The steered axle of a 20 t cart rocks by 2.1 degrees either way on a fixed, hardened pin of 89.95 mm. A bearing is needed at each end of the axle's central boss, which is 200 mm long and bored 100 mm right through. Beyond the boss stand two frame lugs, their inner faces 106 mm from its middle, and the axle must not rub on them. The pin carries about 120 kN, shared by both ends, and the axle pushes fore and aft with up to 10 kN. Grease comes out of the pin 75 mm from the boss's middle, into grooves about 44 mm long in the pin's loaded underside. Movement is slow, dirt and water are about, and 80 bearings are made a year.

Slow rocking under high load suits a greased plain bearing. I turn it from phosphor bronze tube, with a collar so that one piece takes both the weight and the fore-and-aft push.

The sleeve goes 55 mm into the boss. Less its lead-in it bears over about 54 mm, so 60 kN / (90 x 54) is 12.3 MPa. The collar's bore lies outside the boss and isn't squeezed, so it stays about 0.07 wider and carries nothing until the sleeve has worn. The grease outlet lies near the middle of that length.

The collar is 130 across and 5 thick. It keeps the steel boss off the lug and leaves 1 mm of play at each end. Under 10 kN its face sees less than 2 MPa.

Outside it measures 100.09, for a press fit that needs no other lock. Pressing closes the bore by about 0.07, so I turn that to 90.12. This leaves 0.10 of running play on the pin. Both ends of the bore have a 1 mm lead-in.

The model, in CadQuery:

```python
"""Pivot bush. z = 0 is the boss's end face, 100 mm from the boss's middle; +z points out to the lug."""

import cadquery as cq

PIVOT_D = 90
BOSS_BORE = 100
PIVOT_BUSH_L = 55
COLLAR_D = 130
COLLAR_T = 5
RUN, PRESS, CLOSE_IN = 0.1, 0.09, 0.07  # play of a pin in its bush, the grip of the bush in its seat, and what its bore loses by that
PIVOT_PIN_D = PIVOT_D - 0.05
PIVOT_BUSH_BORE = PIVOT_PIN_D + RUN + CLOSE_IN
LEAD = 1  # lead-in on each outer corner and at both mouths of the bore

collar = cq.Workplane("XY").circle(COLLAR_D / 2).extrude(COLLAR_T).edges("%CIRCLE").chamfer(LEAD)

bush = (
    cq.Workplane("XY")
    .circle((BOSS_BORE + PRESS) / 2)
    .extrude(-PIVOT_BUSH_L)
    .faces("<Z")
    .edges()
    .chamfer(LEAD)
    .union(collar)
    .faces(">Z")
    .workplane(origin=(0, 0, 0))
    .hole(PIVOT_BUSH_BORE)
    .edges("%CIRCLE")
    .edges(cq.selectors.RadiusNthSelector(0))
    .chamfer(LEAD)
)

result = bush
```
